Six of these hold the lower plastic cover of a ceiling robot at its distance from the chassis, so the year's need is 600.

From the chassis sheet's underside (3 mm thick, 4.5 mm holes) to the inner face of the cover (2 mm ABS, 4.5 mm holes) is 185 mm, and the holes lie straight below each other. M4 screws come through both sheets from outside. The cover must come off many times for service, while the posts stay on the chassis.

The cover itself weighs little. The hard case is someone pushing it sideways with 100 N, shared by the three posts of one cover half. Warm, sometimes steamy air.

A round bar with a thread in each end is all that this distance needs. It is cut and faced to 185 mm from 10 mm 6061-T6 bar, then drilled and tapped on the lathe.

The side push decides the diameter. A third of 100 N at the far end gives 33 N x 185 mm = 6.1 N m at the chassis. On a 10 mm bar with its threaded hole that is about 64 MPa, a quarter of what the alloy stands. The end face also gives the screw a shoulder to pull against.

Both ends have M4 threads 10 mm deep, with the core drilled about 2 mm deeper so the tap runs free. Being alike, the ends cannot be mixed up. Metal threads also outlast repeated removal of the cover.

A round bar gives a spanner no hold, so undoing a cover screw could turn the post off the chassis instead. The chassis screw therefore gets medium-strength threadlocker, and is tightened harder than the cover screw.

CAD program (FreeCAD, mm):

```python
"""Lower post."""

import FreeCAD as App
import Part
from FreeCAD import Vector

Z = Vector(0, 0, 1)
PITCH = {2.5: 0.45, 3: 0.5, 4: 0.7, 5: 0.8, 6: 1, 8: 1.25, 10: 1.5, 12: 1.75}  # ISO coarse threads
CHASSIS_TOP = -100
CHASSIS_T = 3
UNDER = CHASSIS_TOP - CHASSIS_T
POST_D = 10
COVER_H = 139.5
COVER_WALL = 2
COVER_SEAM = -150
COVER_GAP = 1
COVER_FOOT = COVER_SEAM - COVER_GAP / 2 - COVER_H


def holes(shape, d, depth, places, along=-Z):
    for p in places:
        shape = shape.cut(Part.makeCylinder(d / 2, depth, Vector(*p), along))
    return shape


def tapped(shape, d, depth, places, along=-Z):
    """Blind threads, each with its core hole three pitches deeper."""
    shape = holes(shape, d, depth, places, along)
    return holes(shape, d - PITCH[d], depth + 3 * PITCH[d], places, along)


LOWER_POST_L = UNDER - COVER_FOOT - COVER_WALL
length = LOWER_POST_L

rod = Part.makeCylinder(POST_D / 2, length)
rod = tapped(rod, 4, 10, [(0, 0, 0)], Z)
rod = tapped(rod, 4, 10, [(0, 0, length)])

result = rod
Part.show(result)
```
